A belt pulley drives a robot's wrist reducer through this short shaft. Positions are from the pulley's inner face, positive outward.

- Pulley: bore 22, 33 long, from 0 to 33, 6 mm key; a washer and an M8 screw hold it from outside. Belt centre at 20.5, pitch radius 56.
- Seal 25 × 47 × 7, from −8 to −1.
- Ball bearing 25 × 47 × 12, from −24 to −12; the shaft must locate its inner side.
- Reducer input: socket of 22 with a 6 mm keyway, mouth at −40, floor at −69.
- It is assembled from outside through a 42 mm bore.
- Peak torque 48 N m, 2,500 rpm, reversing.
- 300 a year.

Torque comes in at one end and leaves at the other, both through 22 mm bores, so the diameters are largely given. At 22 mm, 48 N m makes 23 MPa of shear before the keyways.

The belt also bends the shaft. Its pull is 48 / 0.056 = 860 N, acting 38.5 mm from the bearing's middle, which gives 33 N m and 22 MPa in the 25 mm seat, before belt tension. Tempered 42CrMo4 bar carries this reversing load easily. But the seal's lip runs on the 25 mm seat at 3.3 m/s and wants at least 45 HRC, where tempered bar has about 35, so after turning the seat is induction-hardened to 50–55 HRC and then ground.

A collar, 30 across and 4 wide, stops the bearing and still passes the 42 mm bore. The 25 mm seat runs on to the pulley and ends there as its shoulder, so one ground surface serves bearing and seal. The outer end stops 1 mm inside the pulley, so the washer clamps the pulley and not the shaft. The keyways are 25 long, which keeps the keys near 92 MPa at peak.

CAD program (FreeCAD, mm):

```python
"""Shaft 5. It lies along z, measured from the wrist centre, +z outward; the pulley's inner face is at z = 146."""

import math

import FreeCAD as App
import Part
from FreeCAD import Vector

X, Z = Vector(1, 0, 0), Vector(0, 0, 1)
LEAD_IN = 0.5
SLIP, PRESS = 0.04, 0.02  # on diameter: off a locating spigot, on a pressed seat
PITCH = {3: 0.5, 4: 0.7, 5: 0.8, 6: 1, 8: 1.25, 10: 1.5, 12: 1.75, 16: 2, 20: 2.5, 24: 3}
KEY = {22: (6, 3.5, 2.8), 24: (8, 4, 3.3), 35: (10, 5, 3.3), 70: (8, 3, 2.3)}  # DIN 6885 by shaft: width, depth in shaft, in hub; low form on hollow shafts

SHAFT_D = 22
SHAFT_SHOULDER = 4
CHEEK_Y = 142
SHAFT_BEARING = (25, 47, 12)
BEARING_SEAT, COLLAR = 122, (30, 4)  # along the shaft from the wrist centre


def broken(profile, size=LEAD_IN):
    """An (r, z) profile, counter-clockwise, with a lead-in on each square outside corner."""
    out = []
    for a, b, c in zip(profile[-1:] + profile[:-1], profile, profile[1:] + profile[:1]):
        p = Vector(b[0] - a[0], b[1] - a[1], 0).normalize()
        q = Vector(c[0] - b[0], c[1] - b[1], 0).normalize()
        outside = p.cross(q).z > 0.99 and b[0] > 0
        out += [(b[0] - p.x * size, b[1] - p.y * size), (b[0] + q.x * size, b[1] + q.y * size)] if outside else [b]
    return out


def stepped(outside):
    """The profile of a turned piece from its steps (diameter, z from, z to)."""
    edge = [(d / 2, z) for d, z0, z1 in outside for z in (z0, z1)]
    return broken(edge + [(0, outside[-1][2]), (0, outside[0][1])])


def spin(profile):
    """Revolves an (r, z) profile about the z axis."""
    points = [Vector(r, 0, z) for r, z in profile]
    face = Part.Face(Part.makePolygon(points + points[:1]))
    return face.revolve(Vector(0, 0, 0), Z, 360)


PINION_SEAT = 33  # as long as a pulley: the end washer presses both on the shaft's shoulder
fit = lambda d: d - SLIP / 2
PULLEY_Y = CHEEK_Y + SHAFT_SHOULDER
start, end = 78, PULLEY_Y + PINION_SEAT - 1


def key_seat(d, middle, length):
    width, depth, _ = KEY[d]
    x, r = d / 2 - depth, width / 2
    low, high = middle - length / 2 + r, middle + length / 2 - r
    edges = [
        Part.LineSegment(Vector(x, r, low), Vector(x, r, high)).toShape(),
        Part.Arc(Vector(x, r, high), Vector(x, 0, high + r), Vector(x, -r, high)).toShape(),
        Part.LineSegment(Vector(x, -r, high), Vector(x, -r, low)).toShape(),
        Part.Arc(Vector(x, -r, low), Vector(x, 0, low - r), Vector(x, r, low)).toShape(),
    ]
    return Part.Face(Part.Wire(edges)).extrude(X * 6)


def end_thread(d, depth, z, over=0.5):
    """A tapped hole going down from z; over is the air above the mouth that the tool passes."""
    r, core = d / 2, round(d - PITCH[d] + 0.01, 1) / 2
    floor = z - depth  # a thread is drawn to its full depth, without the drill's run-out
    tip = floor - core * math.tan(math.radians(20))
    return spin([(0, tip), (core, floor), (r, floor), (r, z + over), (0, z + over)])


KEYS = {"pulley": (22, PULLEY_Y + 16, 25), 5: (22, 92, 25)}  # shaft, middle, length

steps = [
    (fit(SHAFT_D), start, BEARING_SEAT - COLLAR[1]),
    (COLLAR[0], BEARING_SEAT - COLLAR[1], BEARING_SEAT),
    (SHAFT_BEARING[0] + PRESS / 2, BEARING_SEAT, PULLEY_Y),
    (fit(SHAFT_D), PULLEY_Y, end),
]
cuts = [key_seat(*KEYS["pulley"]), key_seat(*KEYS[5]), end_thread(8, 15, end)]

piece = spin(stepped(steps))
for cut in cuts:
    piece = piece.cut(cut)

result = piece
Part.show(result)
```
